- Joins a walking robot's foot to its ankle, and takes the pull of the two links that tilt the foot.
- Datum: the ankle's centre; x across, y to the heel, z up.
- Ankle cross: 21.8 mm long in y, 26 mm high, on a 10 mm pin along y through the datum. The foot rolls 20° each way on this pin, in two bushes of 12 mm outside with 1 mm flanges against the cross.
- Heel axle: 18.04 mm thick, along x, at y = 50, z = 0; it must sit tight.
- Foot plate: top face at z = -91, with holes for M6 at x = 0, y = -18, 12 and 42.
- The ankle's bearing blocks begin at x = ±22.
- Loads: 2.8 kN up or down at the axle; 60 N m in roll; 4.6 kN down on the pin in a stumble, which is 1.8 kN from the ground at 2.5 g and the links' 2.8 kN.
- Dry, dusty halls. 80 a year.

Pin, axle and foot plate all meet the middle plane, so one flat piece can join them. I mill it from 24 mm plate in 7075-T6, with the whole outline cut from one side. At 24 mm it rolls freely between the bearing blocks.

- Two lugs stand 24 mm apart. Less two flanges that leaves 22 mm for the cross, 0.2 mm of play. Both are reamed in line in a jig, so the pin does not bind.
- The head round the axle is 28 mm wide, which leaves 5 mm beside the 18 mm press hole.
- A window takes out about 0.1 kg and leaves a 14 mm column at front and rear. If the rear column took all 2.8 kN, 5 mm off its middle, it would see 8 MPa of pull and 18 of bending.
- The M6 threads are 16 mm deep, because they are in aluminium. Their drilled holes end 2 mm short of the window.

The model, in CadQuery:

```python
"""Foot clevis."""

import math
import cadquery as cq

ANKLE_Z = 110

CRANK = 50
HEEL_AXLE = (18, 9.5)  # in the clevis, and at the balls
LUG_Y = 12
SOLE, SOLE_PLATE, FOOT_PLATE = 3, 5, 10
CELL_BUTTON = (6, 1)
CLEVIS_X, CLEVIS_SCREWS = 12, [(0, -18), (0, 12), (0, 42)]
SCREW, PITCH, THREAD_DEPTH = 6, 1, 16

SOLE_Z = (SOLE - ANKLE_Z, SOLE + SOLE_PLATE - ANKLE_Z)
FOOT_Z = (SOLE_Z[1] + CELL_BUTTON[1], SOLE_Z[1] + CELL_BUTTON[1] + FOOT_PLATE)

base, lug = FOOT_Z[1], LUG_Y
side = cq.Workplane("YZ", origin=(-CLEVIS_X, 0, 0))

# side profile: (y, z, corner radius)
corners = [
    (-28, base, 0), (52, base, 0), (52, -36, 20), (CRANK + 14, -10, 10), (CRANK + 14, 14, 13),
    (lug + 24, 14, 12), (lug + 24, -8, 5), (lug + 13, -8, 5), (lug + 13, 12, 2), (lug, 12, 0),
    (lug, -24, 6), (-lug, -24, 6), (-lug, 12, 0), (-lug - 13, 12, 2), (-28, -40, 20),
]
points = [cq.Vector(y, z) for y, z, r in corners]
profile = side.moveTo(-28, base)
for k in range(1, len(corners)):
    p, r = points[k], corners[k][2]
    if r:
        u = (points[k - 1] - p).normalized()
        v = (points[(k + 1) % len(points)] - p).normalized()
        reach = r / math.tan(u.getAngle(v) / 2)  # from the corner to the ends of its arc
        start, end = p + u * reach, p + v * reach
        profile = profile.lineTo(start.x, start.y).tangentArcPoint((end.x, end.y), relative=False)
    else:
        profile = profile.lineTo(p.x, p.y)
clevis = profile.close().extrude(2 * CLEVIS_X)

# window between the foot and the lugs
window = cq.Workplane("XY").box(2 * CLEVIS_X, 52, 30).edges("|X").fillet(8).translate((0, 12, -55))
clevis = clevis.cut(window)

# heel axle
heel_axle = cq.Workplane("YZ", origin=(-CLEVIS_X, CRANK, 0)).circle(HEEL_AXLE[0] / 2).extrude(2 * CLEVIS_X)
clevis = clevis.cut(heel_axle)

# ankle pin, through both lugs
ankle_pin = cq.Workplane("XZ", origin=(0, lug + 14, 0)).circle(12 / 2).extrude(2 * lug + 28)
clevis = clevis.cut(ankle_pin)

# blind threads from below, drilled three pitches deeper
threads = (
    cq.Workplane("XY", origin=(0, 0, base))
    .pushPoints(CLEVIS_SCREWS)
    .circle(SCREW / 2)
    .extrude(THREAD_DEPTH)
)
drills = (
    cq.Workplane("XY", origin=(0, 0, base))
    .pushPoints(CLEVIS_SCREWS)
    .circle((SCREW - PITCH) / 2)
    .extrude(THREAD_DEPTH + 3 * PITCH)
)
clevis = clevis.cut(threads).cut(drills)

result = clevis
```
